- Ends the swing of a hand-tilted frame at its upright position, so that an index pin finds its hole.
- The contact must be adjustable by a few millimetres and then locked.
- Datum: the tilt axis; y towards the slab, z up.
- It belongs to the frame's left cheek, a steel plate. It meets the edge of a fixed 10 mm upright at y 6, z 115. The upright stands 6 mm inboard of the cheek's inner face.
- The slab's face is at y 36, and nothing may touch it.
- Load: 1.4 kN along y. This is the empty frame's 50 N m plus a worker pushing 200 N at 536 mm, on a 115 mm lever.
- Wet shop; one per lifter, 60 a year.

A fixed block would need the weldments to be exact, so the stop is a lug for an M8 set screw with a lock nut.

The lug is a piece of flat bar, 22 x 20 x 10 mm, sawn and tapped through, and welded by its end to the cheek. At 22 mm long it puts the thread 11 mm from the cheek, which is the middle of the upright's edge. The 10 mm thickness gives eight turns of thread.

At the weld the load bends the lug with 1.4 kN x 11 mm = 15 N m. On a 20 x 10 mm section that is 46 MPa, so S235 is enough. Tumbling takes off the saw burr, and the lug is zinc-plated with the frame.

The part in CadQuery (millimetres):

```python
"""Tilt stop.

The origin is the middle of the face towards the upright, at y 9, z 115 from the tilt axis.
Here z runs along the thread, which is the brief's y, and the end at -x is welded to the cheek.
"""

import cadquery as cq

M8 = (8, 1.25, 6.8)
TILT_STOP = (22, 20, 10)

result = (
    cq.Workplane("XY")
    .box(*TILT_STOP, centered=(True, True, False))
    .faces(">Z")
    .workplane(origin=(0, 0, 0))
    .hole(M8[0])
)
```
